- Keeps a loose tuning nut on its seat inside a hollow drum lug while the rod is out, and stops it buzzing while the drum is played.
- Pocket, measured from its open back:
  - length from a round boss to the nut's foot: 10.4 mm at the back, 10.1 mm at 16.5 mm deep
  - width at the back: 15.1 mm by the boss, 13.6 mm by the nut
  - width at 16.5 mm deep: 11 mm by the boss, 8.9 mm by the nut
  - depth: about 17 mm
- The nut's foot is 7.8 mm wide, centred 13 mm deep.
- A 5.5 mm rod comes through the nut on that centre and runs on towards the boss. It must pass freely.
- Pushed in by hand from the back; the drum wall then closes the pocket.
- 72,000 a year, 0 to 40 °C.

The pocket is cast and varies, so the part should fill it by being squeezed. A soft elastomer (TPE) does that, and it also damps the nut; a steel spring could itself buzz. At 72,000 a year it is injection-moulded.

It is a tapered block, 11 mm long and 16.5 mm deep. At the back it is 15.6 mm wide by the boss and 14.2 mm by the nut, about 0.25 to 0.3 mm a side over the pocket, so it wedges. Its length is about 0.5 mm over the gap, which presses the nut outward onto its seat.

A groove lets the rod through. It is 6.8 mm wide just above its rounded floor and 7.1 mm at its mouth, so in a loose block the rod has about 0.7 mm a side. The pocket takes up most of that: 13 mm deep, by the nut, the block is 10.9 mm wide and the pocket 9.9 mm, so each cheek is pushed in by about 0.5 mm and the rod keeps about 0.2 mm a side. With a groove 0.8 mm narrower, the cheeks would bear on the rod by about 0.2 mm each. The cheeks, pushed in, still overlap the nut's foot by about 0.9 mm each. The groove opens one way only and widens outward, so the block leaves a simple mould without slides.

The model, in CadQuery:

```python
"""Nut retainer. A soft block, wedged between the lug's walls and boss. Its cheeks pass the rod and press the nut onto its seat."""

import cadquery as cq

ROD_D = 5.5
RETAINER_L = 11
RETAINER_H = 16.5
RETAINER_FLOOR = 5
RETAINER_BACK, RETAINER_FRONT, RETAINER_TAPER = 15.6, 11.4, 1.4  # widths by the boss, 0.4 to 0.5 over the lug's pocket, and how much narrower the block is by the nut

slot, lean = ROD_D / 2 + 0.6, 0.2  # the lug's walls push each cheek in by about 0.5 beside the rod


def outline(width, half):
    wide, narrow = width / 2, (width - RETAINER_TAPER * 2 * half / RETAINER_L) / 2
    return [(-wide, -half), (wide, -half), (narrow, half), (-narrow, half)]


groove = (
    cq.Sketch()
    .polygon(
        [
            (-slot, RETAINER_FLOOR),
            (slot, RETAINER_FLOOR),
            (slot + lean, RETAINER_H),
            (-slot - lean, RETAINER_H),
            (-slot, RETAINER_FLOOR),
        ]
    )
    .vertices("<Y")
    .fillet(2)
)

retainer = (
    cq.Workplane("XY")
    .polyline(outline(RETAINER_BACK, RETAINER_L / 2))
    .close()
    .workplane(offset=RETAINER_H)
    .polyline(outline(RETAINER_FRONT, RETAINER_L / 2 - lean))
    .close()
    .loft(ruled=True)
    .cut(cq.Workplane("XZ").placeSketch(groove).extrude(RETAINER_L, both=True))
)

result = retainer
```
